A cuvette stands in a metal holder with 0.3 mm of play. This spring must push it against the far wall, so that it is read in the same place every time.

Heights are from the holder's underside, distances from the pocket's axis:
- The cuvette is 12.5 mm square. Seated, its near face is 6.1 mm from the axis; pushed back against the pocket's near wall, 6.4 mm.
- The holder's outer face is 12 mm from the axis, with an M3 thread at height 8 mm. The screw's head is 5.6 mm across.
- A slot 4.2 mm wide opens the wall from height 12.5 mm to the top, at 31.5 mm.
- The cuvette comes straight down from above and must never catch on the spring. Putting it in or taking it out should take 1 to 3 N.
- Water and ethanol are spilled on it.
- Quantity: 1,000 a year.

A strip screwed outside the holder and reaching in through the slot needs no room in the pocket. It is laser cut from 0.4 mm stainless spring steel, which stands the spills, and then bent. At 3.5 mm wide it clears the slot by 0.35 mm each side; a 7 mm eye takes the screw.

The arm leans in at 40 degrees from upright to a rounded nose of 8 mm inside radius, which slides on the glass. Above it the strip leans back 20 degrees, so its tip lies 0.7 mm outside the pocket's wall and the descending cuvette meets a ramp.

Free, the nose stands 0.6 mm inside the seated cuvette's face. Taken as a straight leaf 13.4 mm long from the screw head, it presses with 3 x 193,000 x 0.0187 x 0.6 / 13.4^3 = 2.7 N. Friction of 0.25 on two faces makes that a drag of 1.4 N. Pushed back to the pocket's wall, 0.9 mm, it carries 4 N and 4 x 13.4 / 0.093 = 580 MPa, which hard-rolled 301 bears.

The part in FreeCAD (millimetres):

```python
"""Leaf spring."""

import FreeCAD as App
import Part
from FreeCAD import Vector
from math import cos, radians, sin, tan


def radial(r, angle):
    return Vector(r * cos(radians(angle)), r * sin(radians(angle)), 0)


def slope(angle):
    return tan(radians(angle))


CUVETTE = 12.5
POCKET = 12.8
TOWER = 24
LEAF_T = 0.4
LEAF_W = 3.5
LEAF_EYE = 7
LEAF_SCREW = 8
LEAF_KNEE = 13.5
LEAF_PRESS = 0.6
LEAF_R, NOSE_R, LEAF_RAMP, LEAF_ENTRY, LEAF_TIP = 2, 8, 40, 20, 8


def leaf_line():
    """Middle line of the leaf spring, as (x, z) in the holder: root, knee, nose, tip."""
    root, bend = -TOWER / 2 - LEAF_T / 2, NOSE_R + LEAF_T / 2
    corner = bend * cos(radians((LEAF_RAMP - LEAF_ENTRY) / 2)) / cos(radians((LEAF_RAMP + LEAF_ENTRY) / 2)) - bend
    nose = POCKET / 2 - CUVETTE + LEAF_PRESS - LEAF_T / 2 + corner
    rise, tip = LEAF_KNEE + (nose - root) / slope(LEAF_RAMP), radial(LEAF_TIP, 90 + LEAF_ENTRY)
    return [(root, LEAF_SCREW), (root, LEAF_KNEE), (nose, rise), (nose + tip.x, rise + tip.y)]


def left(direction):
    """Normal to the left of a direction in the XZ plane."""
    return Vector(-direction.z, 0, direction.x)


def leaf_side(d):
    """Lines and arcs of the leaf at distance d to the left of its middle line."""
    points = [Vector(x, -LEAF_W / 2, z) for x, z in leaf_line()]
    radii = [LEAF_R + LEAF_T / 2, NOSE_R + LEAF_T / 2]
    curves = []
    start = points[0] + left((points[1] - points[0]).normalize()) * d
    for before, corner, after, r in zip(points, points[1:], points[2:], radii):
        u = (corner - before).normalize()
        v = (after - corner).normalize()
        middle = (u + v).normalize()
        turn = r if left(u).dot(v) > 0 else -r
        centre = corner - u * (r * tan(u.getAngle(v) / 2)) + left(u) * turn
        a, b, c = [centre + left(k) * (d - turn) for k in (u, middle, v)]
        curves += [Part.LineSegment(start, a), Part.Arc(a, b, c)]
        start = c
    curves.append(Part.LineSegment(start, points[-1] + left(v) * d))
    return curves


inner, outer = leaf_side(-LEAF_T / 2), leaf_side(LEAF_T / 2)
tip_end = Part.LineSegment(inner[-1].EndPoint, outer[-1].EndPoint)
root_end = Part.LineSegment(outer[0].StartPoint, inner[0].StartPoint)
outline = inner + [tip_end] + outer[::-1] + [root_end]
profile = Part.Face(Part.Wire([curve.toShape() for curve in outline]))
leaf = profile.extrude(Vector(0, LEAF_W, 0))

eye = Part.makeCylinder(LEAF_EYE / 2, LEAF_T, Vector(-TOWER / 2 - LEAF_T, 0, LEAF_SCREW), Vector(1, 0, 0))
hole = Part.makeCylinder(1.6, LEAF_T + 2, Vector(-TOWER / 2 - LEAF_T - 1, 0, LEAF_SCREW), Vector(1, 0, 0))
leaf = leaf.fuse(eye).removeSplitter().cut(hole)

result = leaf
Part.show(result)
```
